A diode's upper contact has to be joined to a copper island beside it, at 141 A RMS. Take the diode's centre and the level of the soldered island as datum. The contact is a 12 mm square plate whose solder ends 2.7 mm up. The copper under the diode ends 7.75 mm from the centre, and the island to be reached begins at 10.25 mm. Up to 1600 V stands between this link and the copper under the diode, all under silicone gel. Other conductors stand 6.2 mm to one side of the centre line, 16.5 mm out along it, 8.4 mm behind the centre and 6.2 mm overhead. The first two are at the link's own potential, and the last two differ from it by up to 1600 V. The joints are soldered in one vacuum run, and 200,000 links are needed a year.

One piece of 1 mm copper strip, 11 mm wide, replaces a row of bonded wires and is soldered along with everything else. A progressive die cuts and bends it.

It lies flat over the contact and keeps its height until 9.2 mm from the centre, past the diode's edge. There it drops 2.7 mm at 45 degrees, the height of the diode's stack, so both ends sit flat on their solder. The sloping part stays more than 2 mm from the diode and the copper under it. The foot ends at 16 mm, 0.5 mm short of the next conductor, and gives about 39 mm² of flat joint.

The section is 11 mm². Over some 16 mm of length it loses about 0.6 W, which both soldered ends carry away. Inside bend radii are 0.8 mm.

CAD program (OpenSCAD, mm):

```openscad
// Strap.

$fn = 96;

CHIP_T = 0.4;
BUFFER_T = 1;
STRAP_W = 11;
STRAP_T = 1;
STRAP_R = 0.8;
STRAP_KNEE = 9.2;
STRAP_REACH = 16;
SOLDER = 0.1;
CHIP_Z = BUFFER_T + SOLDER;
ANODE_Z = CHIP_Z + CHIP_T + SOLDER;
STACK = ANODE_Z + BUFFER_T + SOLDER;

BEND = 45;                            // the strap slopes down at 45 degrees
OUTER_R = STRAP_R + STRAP_T;
MID_R = STRAP_R + STRAP_T / 2;
SETBACK = MID_R * tan(BEND / 2);      // from a corner of the centre line to its arc

// centres of the upper and the lower bend, as [y, z]
UPPER = [STRAP_KNEE - SETBACK, STACK + STRAP_T / 2 - MID_R];
LOWER = [STRAP_KNEE + STACK + SETBACK, STRAP_T / 2 + MID_R];

function arc(c, r, from, to, n = ceil($fn * BEND / 360)) =
    [for (i = [0 : n]) let (a = from + (to - from) * i / n) c + r * [cos(a), sin(a)]];

module strap_profile() {
    polygon(concat(
        // top side
        [[-STRAP_W / 2, STACK + STRAP_T]],
        arc(UPPER, OUTER_R, 90, 90 - BEND),
        arc(LOWER, STRAP_R, 270 - BEND, 270),
        [[STRAP_REACH, STRAP_T]],
        // underside
        [[STRAP_REACH, 0]],
        arc(LOWER, OUTER_R, 270, 270 - BEND),
        arc(UPPER, STRAP_R, 90 - BEND, 90),
        [[-STRAP_W / 2, STACK]]
    ));
}

rotate([90, 0, 90])
    linear_extrude(height = STRAP_W, center = true)
        strap_profile();
```
